- Aims a floor sensor so that a robot sees a stair edge in time.
- Datum: floor under the drive axle; y negative is forward.
- The beam must meet the floor at y −262.
- It has to pass a window in the chassis plate, 20 x 30 mm, centred on y −120, and then under the front cover, whose lower edge is at y −143, z 66.
- Plate top at z 74, with two tapped M4 holes 13 mm apart at y −54.
- A shelf lies 40 mm above the plate.
- Sensor: M12 x 1 barrel with a 17 mm hexagon, 22 g.
- The aim must survive years of door strips. 100 a year.

Window, cover edge and aiming point leave only a narrow line for the beam. I tilt the sensor 27° below level, with its axis 17 mm above the plate at y = −84 mm. From 91 mm above the floor the beam then lands 178 mm further on, at y = −262 mm. It crosses the plate near the window's middle, and its centre line passes 5 mm under the cover.

A single bend fixes that angle for good; a slotted, adjustable bracket could shake loose. I use 4 mm steel, laser cut, bent and zinc plated. The thickness gives the M12 x 1 thread four full turns, so the sensor screws straight in.

The foot is 30 mm long and 26 mm wide, with two 4.5 mm holes. Two screws, rather than one, keep the bracket from turning and the beam from wandering sideways.

The part in CadQuery (millimetres):

```python
"""Sensor bracket.

The origin is not the brief's datum: it lies on the plate's top at y -75, z 74, midway across the bracket,
where the foot's underside and the leg's front face would meet without the bend's radius. Y points to the rear, Z up.
"""

import math
import cadquery as cq

SIDES = (-1, 1)
CLEAR = {3: 3.4, 4: 4.5, 5: 5.5, 6: 6.6, 8: 9}  # clearance holes
ANGLE_T = 4
ANGLE_LEG = 30
ANGLE_HOLE = 21
SENSOR_BRACKET_W = 26
SENSOR_TILT = 27
SENSOR_RISE = 19
SENSOR_BRACKET_SCREWS = [(side * SENSOR_BRACKET_W / 4, ANGLE_HOLE) for side in SIDES]
SENSOR_FACE = cq.Plane((0, 0, 0), (1, 0, 0), cq.Vector(0, math.cos(math.radians(SENSOR_TILT)), math.sin(math.radians(SENSOR_TILT))))  # the front of a floor sensor's bracket
SENSOR_SEAT = cq.Plane(SENSOR_FACE.toWorldCoords((0, -SENSOR_RISE, ANGLE_T)), SENSOR_FACE.xDir, SENSOR_FACE.zDir)


top = SENSOR_FACE.toWorldCoords((0, -ANGLE_LEG, 0))
top_rear = SENSOR_FACE.toWorldCoords((0, -ANGLE_LEG, ANGLE_T))
inside = ANGLE_T * math.tan(math.radians(90 - SENSOR_TILT) / 2)  # y of the corner inside the bend

part = (
    cq.Workplane("YZ")
    .polyline([(top.y, top.z), (0, 0), (ANGLE_LEG, 0), (ANGLE_LEG, ANGLE_T), (inside, ANGLE_T), (top_rear.y, top_rear.z)])
    .close()
    .extrude(SENSOR_BRACKET_W / 2, both=True)
)
part = part.edges("|X").edges(cq.selectors.NearestToPointSelector((0, 0, 0))).fillet(2 * ANGLE_T)
part = part.edges("|X").edges(cq.selectors.NearestToPointSelector((0, inside, ANGLE_T))).fillet(ANGLE_T)

part = (
    part.copyWorkplane(cq.Workplane("XY", origin=(0, 0, ANGLE_T)))
    .pushPoints(SENSOR_BRACKET_SCREWS)
    .hole(CLEAR[4])
)
part = part.copyWorkplane(cq.Workplane(SENSOR_SEAT)).hole(12)  # M12 x 1

result = part
```
